This piece joins two steel poles of a magnetic base, 5 mm apart, 75 mm deep and 55 mm high, without conducting flux. It closes the magnet's bore behind and holds the arm. From the middle of the underside, the 32.3 mm bore lies 30 mm up; its 32 x 68 mm magnet starts 4.5 mm behind the front. A shaft groove below rises to 4.8 mm. Each pole has M5 holes, threaded 4 mm and cored at 4.2 mm to 5.5 mm, 25 mm forward and back, 9.5 and 50.5 mm up. A top pocket is 14 mm square and 8 mm deep, with 3 mm lower corners, and an 8 mm round hole leads from its floor into the bore, as room for the tap. There an M8 x 1.25 stud engages 6.1 mm and brings 10 N m at worst, over a collar of 4.5 mm radius. A 2.5 mm stop pin stands 2.5 mm behind the front, 5 to 17 mm up. Yearly: 4,000.

The piece has to be non-magnetic, fill awkward hollows and hold the poles together. Zinc die-cast directly between the poles does all three, and a mould pays at this volume.

The metal runs into the M5 holes and forms eight threaded pegs. It starts 5 mm up, clear of the shaft groove. A 2 mm lid closes the bore and leaves 0.5 mm behind the magnet. The core that shapes the bore between the poles widens toward the front by 0.7 degrees a side, so that it can be drawn.

The arm's block fills the pocket and is drilled and tapped M8 through to the bore. At 10 N m, levered over a 4.5 mm collar radius, the stud pulls with about 2,200 N. Over 6.1 mm of full thread that is 2,200 / (π x 8 x 6.1 / 2) = 29 MPa in shear, which zinc carries. The stop pin's hole is 2.48 mm, for a press fit.

CAD program (CadQuery, mm):

```python
"""Separator. Two strips, the rear lid and the boss for the arm, cast between the poles."""

from math import radians, tan
import cadquery as cq

BASE_D = 75
BASE_H = 55
VEE_TOP = 5
ROTOR_Z = 30
ROTOR_BORE = 32.3
STRIP, LID, CORE_DRAFT, BOSS, BOSS_H, BOSS_R, ARM_THREAD = 5, 2, 0.7, 14, 8, 3, 8
PEG_D, PEG_L, PEG_CORE, PEG_END, PEG_Y, PEG_Z = 5, 4, 4.2, 5.5, 25, (9.5, 50.5)  # the zinc keys into M5 holes
PIN_TIGHT = 2.48
STOP_SET = 2.5
UP = (True, True, False)


def point(d):
    """Length of a twist drill's point."""
    return d / 2 / tan(radians(59))


def arm_boss():
    """The block of zinc that takes the arm's thread."""
    return (
        cq.Workplane("XY", origin=(0, 0, BASE_H - BOSS_H))
        .box(BOSS, BOSS, BOSS_H, centered=UP)
        .edges("|X").edges("<Z")
        .fillet(BOSS_R)
    )


lid = cq.Workplane("XZ", origin=(0, BASE_D / 2 - LID, ROTOR_Z)).circle(ROTOR_BORE / 2).extrude(-LID)

# the core is drafted between the poles
core = (
    cq.Workplane("XZ", origin=(0, BASE_D / 2 - LID, ROTOR_Z))
    .circle(ROTOR_BORE / 2)
    .extrude(BASE_D, taper=-CORE_DRAFT)
    .intersect(cq.Workplane("XY").box(STRIP, 2 * BASE_D, BASE_H, centered=UP))
)

separator = (
    cq.Workplane("XY", origin=(0, 0, VEE_TOP))
    .box(STRIP, BASE_D, BASE_H - VEE_TOP, centered=UP)
    .union(lid)
    .union(arm_boss())
    .cut(core)
)

peg = (
    cq.Workplane("XY", origin=(STRIP / 2, 0, 0))
    .polyline([
        (0, 0),
        (0, PEG_D / 2),
        (PEG_L, PEG_D / 2),
        (PEG_L, PEG_CORE / 2),
        (PEG_END, PEG_CORE / 2),
        (PEG_END + point(PEG_CORE), 0),
    ])
    .close()
    .revolve(360, (0, 0, 0), (1, 0, 0))
)
for y in (-PEG_Y, PEG_Y):
    for z in PEG_Z:
        key = peg.translate((0, y, z))
        separator = separator.union(key).union(key.mirror("YZ"))

arm_hole = (
    cq.Workplane("XY", origin=(0, 0, ROTOR_Z))
    .circle(ARM_THREAD / 2)
    .extrude(BASE_H - ROTOR_Z)  # M8 for the arm
)
stop_hole = (
    cq.Workplane("XY", origin=(0, STOP_SET - BASE_D / 2, 0))
    .circle(PIN_TIGHT / 2)
    .extrude(ROTOR_Z)
)

result = separator.cut(arm_hole).cut(stop_hole)
```
